Please design the piece that joins the head's neck to the frame of an indoor robot, 1,000 a year.

Take the neck's vertical centreline as datum. The frame offers the flat tops of two steel tubes, 20 mm square, centred 90 mm to the left and right; the joint is welded. The neck's foot is 32 mm square and has four M5 threads on a 20 mm square, with screws from below. A cable with a plug that needs 15 mm passes up the centre, and a split strain relief bush for a 15 mm hole, 5 mm long, is pushed in from below and holds by its ribs.

The worst load is a push of 75 N, forward or back, on the head 268 mm above the piece; beyond that the robot tips over. The head shouldn't move more than 2 mm from this piece's give.

A push on the head twists this piece between the two tubes, so twisting stiffness decides it. A flat plate laser cut from S235 welds straight to the tubes and needs no bends.

The push gives 75 × 268 = 20 N m, or 10 N m in each half. With a plate 52 mm wide and 5 mm thick, the free 64 mm between neck and tube twists by about 0.2°, which moves the head 1 mm. At 3 mm thick it would be over 4 mm. The stress is only about 25 MPa.

The length of 204 mm leaves a 2 mm ledge outside each tube for the weld. The centre hole is 15 mm for plug and strain relief, and four 5.5 mm holes on the 20 mm square clear the M5 screws.

CAD program (CadQuery, mm):

```python
"""Neck plate."""

import cadquery as cq

CLEAR = {3: 3.4, 4: 4.5, 5: 5.5, 6: 6.6, 10: 10.5}
NECK_PLATE = (204, 52, 5)
NECK_BORE = 15
NECK_SCREWS = (20, 20)


result = (
    cq.Workplane("XY")
    .box(*NECK_PLATE, centered=(True, True, False))
    .edges("|Z")
    .fillet(5)
    .cut(cq.Workplane("XY").circle(NECK_BORE / 2).extrude(NECK_PLATE[2]))
    .cut(
        cq.Workplane("XY")
        .rarray(*NECK_SCREWS, 2, 2)
        .circle(CLEAR[5] / 2)
        .extrude(NECK_PLATE[2])
    )
)
```
